Service staff reach an autoclave's lock release and wiring through a door in its front. It must come off by hand, tilted out at the top by no more than 20° and then lifted.

x runs from the cabinet's middle, z from the ground, depth from the posts' front faces.

- Opening: 504 mm between posts, z = 100 to 679.5.
- Posts: fins at depth 4, from x = ±230 to ±252, for the door to lie on. It may not stand proud of the posts.
- Below: a floor at z = 72 with a front rail 2 mm thick, at depth 0 to 2, up to z = 100. It must hold the door's foot.
- Two lever latches at x = ±208, z = 593: 20 mm threaded barrel, and a 6 mm peg 45 mm below it. Each lever takes 9 N.
- Air must pass near the top edge.
- Splashed and wiped daily.
- Mains wiring lies behind it, so it must be earthed: an M5 weld stud with a 14 mm head, on its inside at z = 220 and 20 mm left of the middle as seen from the front, takes a slack wire 350 mm long.
- 2,000 a year.

The door needs no hinges if its foot hooks behind the floor's rail and two latches hold the rest. I bend it from 0.8 mm DC01 and powder coat it, which keeps it light to lift and proof against wiping. The coat insulates, so the earth stud, which the model leaves out, is welded on first, and its head and thread are masked.

At the bottom a sill runs 14 mm inward, over the rail. From it a 29 mm lip goes down, leaning 25° forward, and ends about 0.7 mm behind the rail. Shut, the foot can't be pulled out. Tilted 20°, the lip leans only 5° and lifts out past the rail.

The side edges are folded back into hems 10 mm wide and 3 mm thick overall. They lie on the fins and put the front 1 mm behind the posts' faces, and the hand meets a round edge instead of a cut one. A 12 mm flange stiffens the top.

The door is 502 x 575.5 mm, with 1 mm at each side and 3 mm above. Sixty-nine 4 mm holes, in three rows centred on z = 645, pass air: 69 x 12.6 = 870 mm². The latches have holes of 20.5 and 6.2 mm.

The model, in CadQuery:

```python
"""Door. The origin is the middle of its outside, 388.75 mm above the ground; y points up and z inward. Its hems lie on the fins, and the lip under it hooks behind the floor's rail."""

from math import cos, radians, sin, tan
import cadquery as cq

SIDES = (-1, 1)
WIDTH = 570
PANEL_T = 0.8
EDGE_BREAK = 0.2  # on the door's cut edges
UPRIGHT_FACE = 33
FIN_END = 55
RELIEF = 2
PANEL_Z0 = 101
SEAM_Z = 678
SEAM_GAP = 3
PANEL_INSET, FLANGE_INSET, PANEL_FLANGE = UPRIGHT_FACE + 1, FIN_END + 2, 12
DOOR_W, DOOR_H, DOOR_THICK = WIDTH - 2 * PANEL_INSET, SEAM_Z - SEAM_GAP / 2 - PANEL_Z0, 3
DOOR_MID = PANEL_Z0 + DOOR_H / 2
HEM = 10
DOOR_SILL = 14
DOOR_LIP = 29
DOOR_LIP_LEAN = 25
VENT_D, VENT_PITCH, VENT_Z, VENT_GROUPS = 4, 10.5, 645, ((-175, 4), (-99, 5), (0, 5), (99, 5), (175, 4))
LATCH_X, LATCH_Z, LATCH_PEG = 208, 593, 45


def flange(length, height, t):
    """A square flange whose outer face is y = 0, with 3 t of the sheet that it rises from."""
    return (
        cq.Workplane("YZ")
        .moveTo(-3 * t, 0)
        .lineTo(-2 * t, 0)
        .tangentArcPoint((0, 2 * t), relative=False)
        .lineTo(0, height)
        .lineTo(-t, height)
        .lineTo(-t, 2 * t)
        .tangentArcPoint((-2 * t, t), relative=False)
        .lineTo(-3 * t, t)
        .close()
        .extrude(length / 2, both=True)
    )


def hooked_lip(length, t):
    """The sill flange and the lip that leans down from its top, bent at an inner radius t."""
    c, s = cos(radians(DOOR_LIP_LEAN)), sin(radians(DOOR_LIP_LEAN))
    bend = t * tan(radians(90 + DOOR_LIP_LEAN) / 2)  # from the corner to where the bend starts
    return (
        cq.Workplane("YZ")
        .moveTo(-3 * t, 0)
        .lineTo(-2 * t, 0)
        .tangentArcPoint((0, 2 * t), relative=False)
        .lineTo(0, DOOR_SILL - bend)
        .tangentArcPoint((bend * c, DOOR_SILL - bend * s), relative=False)
        .lineTo(DOOR_LIP * c, DOOR_SILL - DOOR_LIP * s)
        .lineTo(DOOR_LIP * c + t * s, DOOR_SILL - DOOR_LIP * s + t * c)
        .lineTo(bend * c + t * s, DOOR_SILL - bend * s + t * c)
        .tangentArcPoint((-t, DOOR_SILL - bend), relative=False)
        .lineTo(-t, 2 * t)
        .tangentArcPoint((-2 * t, t), relative=False)
        .lineTo(-3 * t, t)
        .close()
        .extrude(length / 2, both=True)
    )


def deburred(sheet, t, size):
    """The sheet's cut edges are brushed to a break of that size on both sides; at 0 it is as cut."""
    if not size:
        return sheet
    cut = sheet.faces().filter(lambda face: 2 * face.Area() < 1.2 * t * sum(edge.Length() for edge in face.Edges()))  # the faces that are t wide
    return cut.edges().filter(lambda edge: edge.Length() > 4 * t).chamfer(size)


t, span, bead = PANEL_T, WIDTH - 2 * FLANGE_INSET, DOOR_THICK / 2

door = cq.Workplane("XZ", origin=(0, 0, bead)).slot2D(DOOR_W, DOOR_THICK).extrude(DOOR_H / 2, both=True)
door = door.cut(
    cq.Workplane("XZ", origin=(0, 0, bead)).slot2D(DOOR_W - 2 * t, DOOR_THICK - 2 * t).extrude(DOOR_H / 2, both=True)
)
door = door.cut(
    cq.Workplane("XY", origin=(0, 0, bead)).box(DOOR_W - 2 * HEM, DOOR_H, DOOR_THICK, centered=(True, True, False))
)

door = door.cut(cq.Workplane("XY").pushPoints([(0, s * DOOR_H / 2) for s in SIDES]).rect(span, 4 * t).extrude(t))
door = door.cut(
    cq.Workplane("XY").rarray(span + RELIEF, DOOR_H, 2, 2).slot2D(6 * t + RELIEF, RELIEF, 90).extrude(t)
)
for x, columns in VENT_GROUPS:
    door = door.cut(
        cq.Workplane("XY")
        .center(x, VENT_Z - DOOR_MID)
        .rarray(VENT_PITCH, VENT_PITCH, columns, 3)
        .circle(VENT_D / 2)
        .extrude(t)
    )
for d, drop in ((20.5, 0), (6.2, LATCH_PEG)):
    door = door.cut(
        cq.Workplane("XY")
        .pushPoints([(s * LATCH_X, LATCH_Z - drop - DOOR_MID) for s in SIDES])
        .circle(d / 2)
        .extrude(t)
    )

door = door.union(flange(span, PANEL_FLANGE, t).translate((0, DOOR_H / 2, 0)))
door = door.union(hooked_lip(span, t).translate((0, DOOR_H / 2, 0)).rotate((0, 0, 0), (0, 0, 1), 180))

result = deburred(door, t, EDGE_BREAK)
```
